Core of the housing that guides an upright rack slide on a carriage. Depths count forward from the carriage face, widths and heights from the housing's centre.
- Carriage: M5 screws from behind on 41 x 32 mm (width x height), 4 mm dowels 23 mm above and below centre.
- Two 12 mm shafts pass at ±38 mm, 17 mm deep.
- Rack carrier: 29 mm wide, back at 18 mm. The pinion pushes it back with 38 N, against a loose pad 30.6 x 50 x 6 mm.
- Guide blocks sit above and below, 60 mm apart: M4 screws at ±20.5 mm, 17 mm deep; dowels at ±26 mm, 11 mm deep. The 19 mm flanges of their bushes must be shut in.
- Pinion cover: 50 mm wide, foot at 22.5 mm, M3 screws from behind on 41 x 19 mm.
- 300 a year.

Many neighbours meet here, so I make one 6061 block and mill every seat in it; their positions then depend on the machine and not on a stack of parts.

The block is 68 mm wide and 60 mm long. A channel 31 mm wide gives the carrier 1 mm on each side. A pocket 2.1 mm deep in the channel's floor traps the pad, whose face ends 0.1 mm behind the carrier. Once the pinion has pushed the carrier back by that 0.1 mm, the pad stops it.

Hollows of 7 mm radius let the shafts pass with 1 mm to spare. What remains of the end faces round them still covers part of each bush flange and shuts it in.

The cover sits between two steps 1 mm high and 50.06 mm apart, which locate it sideways. From behind, a pocket 9.5 mm deep saves weight and leaves 2.4 mm under the pad.

The model, in FreeCAD:

```python
"""Z body."""

import FreeCAD as App
import Part
from FreeCAD import Vector

BACK = (0, 1, 0)
SIDES = (1, -1)
PITCH = {3: 0.5, 4: 0.7, 5: 0.8, 6: 1.0}  # ISO 261 coarse
CLEARANCE = {3: 3.4, 4: 4.5, 5: 5.5, 6: 6.6}  # ISO 273 medium
HEAD_SEAT = {3: 6, 4: 7.5, 5: 9.5, 6: 11}
LEAD_IN = 0.3
POCKET_R = 4.5
SLIP = 0.03  # play of pilots and spigots
DOWEL_PRESS = 0.02  # seats of dowels (P7) are so much under size
DOWEL_D, DOWEL_LENGTH = 4, 10  # ISO 2338, pressed into one piece and sliding in the other


def drilled(face, at, d, depth):
    """Cylinders that go into the face from each of these points."""
    return [Part.makeCylinder(d / 2, depth, Vector(*p), Vector(*face) * -1) for p in at]


def tapped_holes(m, face, at, depth):
    return drilled(face, at, m, depth) + drilled(face, at, m - PITCH[m], depth + 3 * PITCH[m])


def screw_holes(m, face, at, depth, sunk):
    return drilled(face, at, CLEARANCE[m], depth) + drilled(face, at, HEAD_SEAT[m], sunk)


def lead_in(face, at, d):
    return [Part.makeCone(d / 2 + LEAD_IN, d / 2, LEAD_IN, Vector(*p), Vector(*face) * -1) for p in at]


def dowel_holes(face, at, depth=DOWEL_LENGTH / 2 + 0.5):
    d = DOWEL_D - DOWEL_PRESS
    return drilled(face, at, d, depth) + drilled(face, at, round(d - 0.2, 1), depth + 1) + lead_in(face, at, d)


CARRIAGE_FLOOR = 3
Z_MOUNT, Z_DOWEL_Z = (41, 32), 23
CORNERS = [(s, t) for t in SIDES for s in SIDES]
BODY_W, BODY_LENGTH, BODY_LEDGE, BODY_SEAT, BODY_SCALLOP_R = 68, 60, 23.5, 22.5, 7
BODY_POCKET = (29, 37, 9.5)
CHANNEL_W, CHANNEL_FLOOR = 31, 14
BLOCK_DOWEL = (26, 11)
Z_SHAFT_SPACING = 76
Z_SHAFT_Y = -17
PAD_LENGTH, PAD_T, PAD_R, PAD_PLAY = 50, 6, POCKET_R, 0.1  # backs the carrier under the pinion, on 600 mm2
COVER_W = 50
COVER_SCREW_Z = 9.5
COVER_SCREW_SUNK = 3.5
CARRIER_BACK = -18
PAD_POCKET = (CHANNEL_W, PAD_LENGTH + 4 * PAD_PLAY, PAD_R)
PAD_FLOOR = -CARRIER_BACK - PAD_PLAY - PAD_T
BODY_MOUNT_THREADS = tapped_holes(5, BACK, [(s * Z_MOUNT[0] / 2, 0, t * Z_MOUNT[1] / 2) for s, t in CORNERS], 10.3)
BODY_MOUNT_DOWEL_HOLES = dowel_holes(BACK, [(0, 0, t * Z_DOWEL_Z) for t in SIDES], DOWEL_LENGTH - CARRIAGE_FLOOR + 0.5)
BODY_COVER_HOLES = screw_holes(3, BACK, [(s * Z_MOUNT[0] / 2, 0, t * COVER_SCREW_Z) for s, t in CORNERS], BODY_SEAT, COVER_SCREW_SUNK)
BODY_END_THREADS = [tapped_holes(4, (0, 0, t), [(s * Z_MOUNT[0] / 2, Z_SHAFT_Y, t * BODY_LENGTH / 2) for s in SIDES], 10.6) for t in SIDES]
BODY_END_DOWEL_HOLES = [dowel_holes((0, 0, t), [(s * BLOCK_DOWEL[0], -BLOCK_DOWEL[1], t * BODY_LENGTH / 2) for s in SIDES]) for t in SIDES]


def sink(piece, *groups):
    """Cuts these holes into the piece."""
    for holes in groups:
        for hole in holes:
            piece = piece.cut(hole)
    return piece


def pocket(width, length, radius, top, depth):
    """A block with rounded corners that reaches from y = -top so deep towards -y."""
    block = Part.makeBox(width, depth, length, Vector(-width / 2, -top - depth, -length / 2))
    corners = [e for e in block.Edges if abs(e.CenterOfMass.y + top + depth / 2) < 1e-6]
    return block.makeFillet(radius, corners)


def mirrored(half):
    """The corners of an outline that is symmetric about its second axis."""
    return half + [(-u, v) for u, v in reversed(half)]


seat = COVER_W / 2 + SLIP
half = [(BODY_W / 2, 0), (BODY_W / 2, -BODY_LEDGE), (seat, -BODY_LEDGE), (seat, -BODY_SEAT), (CHANNEL_W / 2, -BODY_SEAT), (CHANNEL_W / 2, -CHANNEL_FLOOR)]
corners = [Vector(x, y, -BODY_LENGTH / 2) for x, y in mirrored(half)]
body = Part.Face(Part.makePolygon(corners + corners[:1])).extrude(Vector(0, 0, BODY_LENGTH))
for s in SIDES:
    body = body.cut(Part.makeCylinder(BODY_SCALLOP_R, BODY_LENGTH, Vector(s * Z_SHAFT_SPACING / 2, Z_SHAFT_Y, -BODY_LENGTH / 2)))
body = body.cut(pocket(*PAD_POCKET, PAD_FLOOR, PAD_T))
body = body.cut(pocket(*BODY_POCKET[:2], POCKET_R, 0, BODY_POCKET[2]))
body = sink(body, BODY_MOUNT_THREADS, BODY_MOUNT_DOWEL_HOLES, BODY_COVER_HOLES, *BODY_END_THREADS, *BODY_END_DOWEL_HOLES)

result = body.removeSplitter()
Part.show(result)
```
